Each rotor of a small quadcopter is driven through a short vertical shaft, 800,000 of them a year. Heights are from the thrust face of the lower bush. That bush runs 2 mm down from there, and the upper one runs from 7.5 to 9.5 mm; both have a 1.53 mm bore. Between them a nylon gear with a 1.45 mm bore must sit fast, its hub from 0.65 to 7.4 mm. Its teeth face down onto a pinion and meet it when the gear sinks about 0.08 mm; its web, 0.9 mm thick, can bend. The rotor hub is pushed on from above until the floor of its bore, at 17 mm, meets the shaft; the top 1.4 mm of that bore is a slot 1.12 mm wide that takes the drive. Torque peaks at 5 N·mm at up to 8,500 rpm. The owner pulls the hub off and pushes it on with about 35 N, and the gear must not shift, nor its teeth carry that force. Dust and damp air reach it.

The bushes fix the diameter at 1.5 mm, with 0.03 mm of play. What remains is to carry 35 N both ways without relying on the gear's press fit.

A collar, 2.4 mm across and 0.5 mm thick, directly under the gear does both. A push lands on the lower bush. A pull lifts the gear's hub against the upper one. The collar's root sees 35 N / (π x 1.5 x 0.5 mm²) = 15 MPa. Total end float between the bushes comes to 0.25 mm, 0.15 mm of it downward. The teeth meet the pinion after 0.08 mm, so a push bends the gear's web by the other 0.07 mm before the collar lands. At roughly 40 N/mm that puts 0.07 x 40 = 3 N on the teeth; the bush takes the rest.

Turning would cut most of a 2.4 mm bar away, so the shaft is headed from stainless wire, which also resists damp. The collar needs only about 0.8 mm of extra wire length.

Two flats, 1.1 mm apart over the top 2 mm, drive the hub. A knurl holds the gear. The length of 18.6 mm reaches from 1.6 mm inside the lower bush to the floor of the hub's bore, and the ends are chamfered 0.2 mm to enter both.

The part in FreeCAD (millimetres):

```python
"""Rotor shaft. Its collar takes every push on the hub to the lower bush, and every pull through the crown gear's hub to the upper one.
The origin is the shaft's lower end, 1.6 mm below the thrust face of the lower bush. SHAFT_Z and LOWER_BUSH_Z count from a level 7 mm above that face."""

import FreeCAD as App
import Part
from FreeCAD import Vector

SHAFT_D = 1.5
SHAFT_L = 18.6
SHAFT_Z = -8.6
SHAFT_COLLAR, SHAFT_FLATS, SHAFT_FLATS_L = (2.4, 0.5), 1.1, 2  # collar under the crown gear: across, thick; flats at the top
ROTOR_DROP = 0.15
LOWER_BUSH_Z = -7


def turned(profile):
    """Feature: a profile (r, z) revolved about z."""
    points = [Vector(r, 0, z) for r, z in profile]
    face = Part.Face(Part.makePolygon(points + points[:1]))
    return face.revolve(Vector(0, 0, 0), Vector(0, 0, 1), 360)


def shaft_profile():
    r, edge, collar = SHAFT_D / 2, 0.2, SHAFT_COLLAR[0] / 2
    low = LOWER_BUSH_Z + ROTOR_DROP - SHAFT_Z
    high = low + SHAFT_COLLAR[1]
    return [(0, 0), (r - edge, 0), (r, edge), (r, low), (collar, low), (collar, high), (r, high), (r, SHAFT_L - edge), (r - edge, SHAFT_L), (0, SHAFT_L)]


# the knurl, which lies wholly inside the crown gear's bore, is not drawn
shaft = turned(shaft_profile())
flat = Part.makeBox(SHAFT_D - SHAFT_FLATS / 2, 2, SHAFT_FLATS_L, Vector(SHAFT_FLATS / 2, -1, SHAFT_L - SHAFT_FLATS_L))
for side in (flat, flat.mirror(Vector(0, 0, 0), Vector(1, 0, 0))):
    shaft = shaft.cut(side)

result = shaft.removeSplitter()
Part.show(result)
```
